A robot mop feeds 5 V to a pump in its lift-out water box through two spring pins in the wall of the box's bay. This part holds the pins.

- Datum: the wall's inner face, on the window's centre line at the bay floor. y runs up the wall, z into the bay.
- The PC-ABS wall is 2.2 mm thick. Its window is 14.9 mm wide at the floor, 14.4 mm at the top and 24 mm high. The window also runs on down through the 2.2 mm bay floor, whose edge ends 0.55 mm short of the wall's face. From about x 6.5 the wall curves into the bay's corner; at x 9.5 its back lies 0.4 mm forward of the flat.
- The face must lie flush with the wall, so that the box slides past.
- Pins stand at x ±2.5, y 18. Each has a 2 mm body and a 3 mm collar, 0.6 mm thick, whose front lies at z −0.2. The box pushes the pins back.
- A sensor board, 8 × 6 mm, sits on the back at y 8 and detects a magnet in the box.
- Splashes are likely.
- 500,000 a year.

The block must fill the window, stay flush and take the pins' push. I mould it in ABS, which insulates and can be welded to the PC-ABS wall. All its steps face along one axis, so a plain two-part mould makes it.

A plug 14.2 mm wide, 23.8 mm high and 2.2 mm thick fills the window above the floor, with at least 0.1 mm to each side. Behind it a 1.5 mm flange, 19 × 26 mm, laps the wall by about 2 mm at the sides and top. That gives the weld its land and keeps the block from being pushed into the bay.

The weld alone doesn't keep splashes out. At the block's foot it leaves a slit 0.55 mm wide and 14.9 mm long into the robot's body, and at the +x edge the wall curves up to 0.4 mm away from the flange, so the weld can't close that side. A longer foot on the block would still need gaps to slide in, so I seal the joint with neutral-cure silicone instead. After welding, the opening under the block, 14.9 mm long and 2.2 mm deep, is filled from below, from the floor's edge back to the flange. From there a 2 mm bead runs along the flange's foot to its +x edge, up that edge and round the top corner. This adds a dispensing step to each robot, done before the body is closed.

The holes are 1.98 mm, only a light press on the 2 mm pins. The box's push is therefore taken by the collars, which bear on the floors of 3.2 mm counterbores, 0.8 mm deep. Between these, 1.8 mm of plastic remains. The back is flat, so the sensor board can be glued on below the pins.

CAD program (CadQuery, mm):

```python
"""Contact block. In the frame of the bay's rear wall; it carries two spring pins."""

import cadquery as cq

BAY_Z = 18
BAY_WALL = 2.2
FEED_Z = 36
FEED_PITCH = 5
PIN_SEAT = 1.98

pins = [(x, FEED_Z - BAY_Z) for x in (FEED_PITCH / 2, -FEED_PITCH / 2)]

foot = (
    cq.Workplane("XY", origin=(0, 0, -BAY_WALL - 1.5))
    .box(19, FEED_Z - BAY_Z + 8, 1.5, centered=(True, False, False))
    .edges("|Z")
    .fillet(1)
)
block = foot.union(
    cq.Workplane("XY", origin=(0, 0, -BAY_WALL))
    .box(14.2, FEED_Z - BAY_Z + 5.8, BAY_WALL, centered=(True, False, False))
)  # after welding, silicone fills the opening under its foot

result = (
    block.faces(">Z")
    .workplane(origin=(0, 0, 0))
    .pushPoints(pins)
    .cboreHole(PIN_SEAT, 3.2, 0.8)
)
```
